A fixed 1.5 mm steel pin carries a gear in a servo. The pin is pressed into the housing below, and its upper end needs support from the aluminium cover. 3,000 servos are built a year. Heights are from the gear's top face.

- The pin ends at 1.6 mm.
- The cover has metal for a seat from 0.2 to 2.6 mm high. Up to 1.5 mm the seat is open on one side, over about 105 degrees, to the room of a neighbouring wheel. The cover must lift off the pin by hand.
- Another wheel turns close by, between 0.2 and 1.3 mm high. Its tips pass 1.31 mm from the pin's axis.
- The gear turns at up to 810 rpm and needs about 0.1 mm of end play. This part stops it from rising.
- Side load from the pin: up to 250 N at stall.

The neighbouring wheel decides the diameter. At 2.32 mm outside, the bush clears its tips by 0.15 mm and still has a wall of 0.38 mm round the pin.

It starts 0.1 mm above the gear, which sets the end play, and holds the pin as low as possible. It is 2.5 mm long and reaches the top of its seat. The pin enters it by 1.5 mm, about 1.25 mm of it bearing once chamfers are taken off, so 250 N presses with 250 / (1.5 x 1.25) = 133 MPa.

Brass C360 bears that, runs well against the greased steel gear, and is quick to turn and ream from bar. The bush is pressed into the cover 0.02 mm tight, with a chamfer on its upper end to start it. The gears push the pin nearly square to the seat's open side, so the cover's metal backs the bush where the load comes. The bore is reamed to 1.55 mm, so that the pin still slides in after pressing has closed it slightly. A lead-in at the lower end finds the pin as the cover goes on.

The model, in CadQuery:

```python
"""Long bush. Its lower end is at z = 0, 0.1 mm above the gear's top face.

BOSS_Z, WHEEL_Z, LONG_BUSH_Z and BUSH_TOP are heights over the underside of the servo's case; the gear's top face is at 25.8.
"""

import cadquery as cq

BOSS_Z = 23.9
EDGE = 0.15
SHIM_T = 0.1
END_PLAY = 0.1
WHEEL_3_T = 1.8
WHEEL_Z = BOSS_Z + SHIM_T
LONG_BUSH_D = 2.3
BUSH_GRIP = 0.02
BUSH_BORE = 1.55
BUSH_TOP = 28.4
LONG_BUSH_Z = WHEEL_Z + WHEEL_3_T + END_PLAY

seat_d = LONG_BUSH_D
height = BUSH_TOP - LONG_BUSH_Z

d = seat_d + BUSH_GRIP
result = (
    cq.Workplane("XY")
    .circle(d / 2)
    .extrude(height)
    .faces(">Z")
    .edges()
    .chamfer(EDGE)
    .faces("<Z")
    .workplane()
    .hole(BUSH_BORE)
    .faces("<Z")
    .edges(cq.selectors.RadiusNthSelector(0))
    .chamfer(EDGE)
)
```
